- Keeps rain and dust out of a rover's plastic tub where a fixed bearing housing passes through its side.
- Datum: axle line at the frame's wall; distances run outward.
- The housing is 94 mm in diameter as far as 22 mm, then has a 56 mm nose as far as 33 mm. It does not rotate.
- The tub has a 96 mm hole. Its outer face crosses the axle line at 13.2 mm and leans 3°, with its top outward. The face is flat down to 51 mm below the axle line, where a 12 mm round to the tub's floor begins.
- Tub and housing belong to different parts, so their centres may differ slightly.
- Outdoor use: splashed water, mud and sunlight; IP54 is the aim.
- It goes on from outside, after the housing.
- 240 a year.

The seal has to bridge two parts that never line up exactly, so it should be soft and reach from one to the other. EPDM stands weather and sun. The leaning face and the stepped housing rule out a flat gasket, so I mould it.

A 114 mm flange lies on the tub's outer face, cut at the same 3°. It leaves a gluing land of almost 8 mm all round the opening. The mould parts along this slanted face, so the flange comes out without an undercut.

At the bottom a flat flange would miss its seat: it reaches 57 mm below the axle line, almost 6 mm past the flat of the tub's face. Only 1.6 mm of the land would bear there, and the flange's edge would stand 1.5 mm off the tub's round, where water and mud can get in. So the back of the flange is thicker there, by up to 1.5 mm at the edge, and follows the 12 mm round. The mould's parting face follows it too, still without an undercut.

From there a 2 mm wall runs over the housing with 1 to 2.5 mm of air round it, which takes up the misalignment. It then steps down to a neck of 55.5 mm bore. On the 56 mm nose the neck is stretched by 0.5 mm, and it ends at 32 mm, which leaves room for a 5 mm band clamp. Rounded corners at the step let the rubber flex.

The model, in CadQuery:

```python
"""Axle boot."""

import math
import cadquery as cq

TYRE_D = 265
AXLE_Z = TYRE_D / 2
HALF_W = 194
DRAFT = 3
BELT_Z = 229
TUB_Z = 70
TUB_EDGE_R = 12
THICK_FOAM_T = 6
THICK_FOAM_SQUEEZE = 2
BOOT_D = 114
BOOT_T = 2
BOOT_BORE = 55.5
BOOT_END = 32
TUB_TOP = BELT_Z - THICK_FOAM_T + THICK_FOAM_SQUEEZE
OUTER_Y = 176
HOUSING_D = 94
PUCK_T = 22
TAN = math.tan(math.radians(DRAFT))


def turned(points):
    """Half a section (r, z), revolved about z."""
    return cq.Workplane("XZ").polyline(points).close().revolve(360, (0, 0), (0, 1))


BOOT_SEAT = cq.Plane(origin=(0, 0, HALF_W - (TUB_TOP - AXLE_Z) * TAN - OUTER_Y), xDir=(1, 0, 0), normal=(0, -TAN, 1))  # the tub's face, seen from the outer housing


def boot_form(t):
    """What the boot encloses, t outside its inner face; z = 0 is the frame's wall, and y is up."""
    form = turned([(0, 0), (HOUSING_D / 2 + 4 + t, 0), (HOUSING_D / 2 + 1 + t, PUCK_T + t), (BOOT_BORE / 2 + t, PUCK_T + t), (BOOT_BORE / 2 + t, BOOT_END), (0, BOOT_END)])
    shoulder = form.edges("%CIRCLE").edges(">>Z[-2]").edges(cq.selectors.RadiusNthSelector(-1))
    form = shoulder.fillet(1.5 + t)
    neck = form.edges("%CIRCLE").edges(">>Z[-2]").edges(cq.selectors.RadiusNthSelector(0))
    return neck.fillet(BOOT_T + 1 - t)


outer, inner = boot_form(BOOT_T), boot_form(0)
seat, floor = BOOT_SEAT.origin.z, TUB_Z - AXLE_Z  # the tub's face on the axle line, and its floor below that line
flange = cq.Workplane(BOOT_SEAT).circle(BOOT_D / 2).extrude(BOOT_T, both=True)
tub = (  # cuts the flange's back to the tub's face and to the round below it
    cq.Workplane("YZ")
    .polyline([(floor, -BOOT_END), (BOOT_D, -BOOT_END), (BOOT_D, seat + BOOT_D * TAN), (floor, seat + floor * TAN)])
    .close()
    .extrude(BOOT_D, both=True)
    .faces("<Y")
    .edges(">Z")
    .fillet(TUB_EDGE_R)
)
boot = outer.union(flange).cut(tub).cut(inner)

result = boot
```
